Design the removable top cover over the battery and electrics of a pallet shuttle. Fitters take it off for each battery change, and may lean on it with 300 N.

Datum: the shuttle's middle, x across, y along, z = 0 at the cover's underside.

- It rests on two cross members (y = ±145 to ±181, 544 wide) and on the end plates' flanges (y = ±492.5 to ±548.5, 561 wide).
- Each flange has M4 threads at x = 0 and ±184, y = ±530. The frame is welded, so expect them to be out of place by some tenths.
- Sensors look up at x = ±235, y = ±522, through openings of 45 x 8.
- Lifting decks move up and down beside it, their edges at x = ±282.5. They leave no room for fingers.
- The end faces are at y = ±550. Pallets pass at z = 23.

We build 200 shuttles a year, used indoors.

The difficulty is getting hold of a flat cover between two decks. I make it 560 wide, 2.5 mm clear of each deck, and let it slide. Once unscrewed it moves 32 mm along the shuttle, until its lips meet the end flange. It then overhangs the end face by 23 mm and can be gripped there.

It is 2 mm DC01, laser cut, with both long edges bent down 16 mm and then powder coated. Across the 311 mm gap between supports, the lips make the section about twelve times as stiff as flat sheet.

The lips stop at y = ±460, short of the flanges, so the ends lie flat on them. The ends are 550 wide and 1082 long overall.

The six screw holes are 5.5 mm for M4, wide enough for the frame's scatter yet covered by the heads. Four 45 x 8 slots serve the sensors.

The part in FreeCAD (millimetres):

```python
"""Centre cover."""

import FreeCAD as App
import Part
from FreeCAD import Vector

COVER_T = 2
COVER_W = 560
COVER_L = 1082
COVER_LIP, COVER_LIP_L, COVER_END_W = 16, 920, 550  # unscrewed, the cover slides out over an end face, where it is gripped
COVER_SCREWS, COVER_SCREW_Y = (-184, 0, 184), 530
UP_XS, UP_Y, UP_SLOT = (-235, 235), 522, (45, 8)  # the pallet sensors look up through the cover
CLEAR = {3: 3.4, 4: 4.5, 5: 5.5, 6: 6.6, 8: 9, 10: 11, 12: 13.5}


def bent_block(width, top, r):
    """Block from the lips' lower edge up to top, its two long upper edges rounded to r."""
    block = Part.makeBox(width, COVER_LIP_L, top + COVER_LIP, Vector(-width / 2, -COVER_LIP_L / 2, -COVER_LIP))
    edges = [e for e in block.Edges
             if abs(e.CenterOfMass.z - top) < 1e-4 and abs(abs(e.CenterOfMass.x) - width / 2) < 1e-4]
    return block.makeFillet(r, edges)


def make_slot(x, y, length, width):
    """Slot along x through the sheet, length measured overall."""
    r = width / 2
    s = length / 2 - r
    a, b = Vector(x - s, y - r, -COVER_T), Vector(x + s, y - r, -COVER_T)
    c, d = Vector(x + s, y + r, -COVER_T), Vector(x - s, y + r, -COVER_T)
    wire = Part.Wire([
        Part.LineSegment(a, b).toShape(),
        Part.Arc(b, Vector(x + s + r, y, -COVER_T), c).toShape(),
        Part.LineSegment(c, d).toShape(),
        Part.Arc(d, Vector(x - s - r, y, -COVER_T), a).toShape(),
    ])
    return Part.Face(wire).extrude(Vector(0, 0, COVER_T))


def make_centre_cover():
    """Its top lies at z = 0. Two lips stiffen it; the flat ends lie on the end plates."""
    bent = bent_block(COVER_W, 0, 2 * COVER_T).cut(bent_block(COVER_W - 2 * COVER_T, -COVER_T, COVER_T))

    plate = Part.makeBox(COVER_END_W, COVER_L, COVER_T, Vector(-COVER_END_W / 2, -COVER_L / 2, -COVER_T))
    corners = [e for e in plate.Edges if abs(e.CenterOfMass.z + COVER_T / 2) < 1e-4]
    plate = plate.makeFillet(3, corners)
    cover = bent.fuse(plate).removeSplitter()

    holes = [make_slot(x, e * UP_Y, *UP_SLOT) for x in UP_XS for e in (-1, 1)]
    holes += [Part.makeCylinder(CLEAR[5] / 2, COVER_T, Vector(x, e * COVER_SCREW_Y, -COVER_T))
              for x in COVER_SCREWS for e in (-1, 1)]  # wide, for the welded frame's scatter
    return cover.cut(holes)


result = make_centre_cover()
Part.show(result)
```
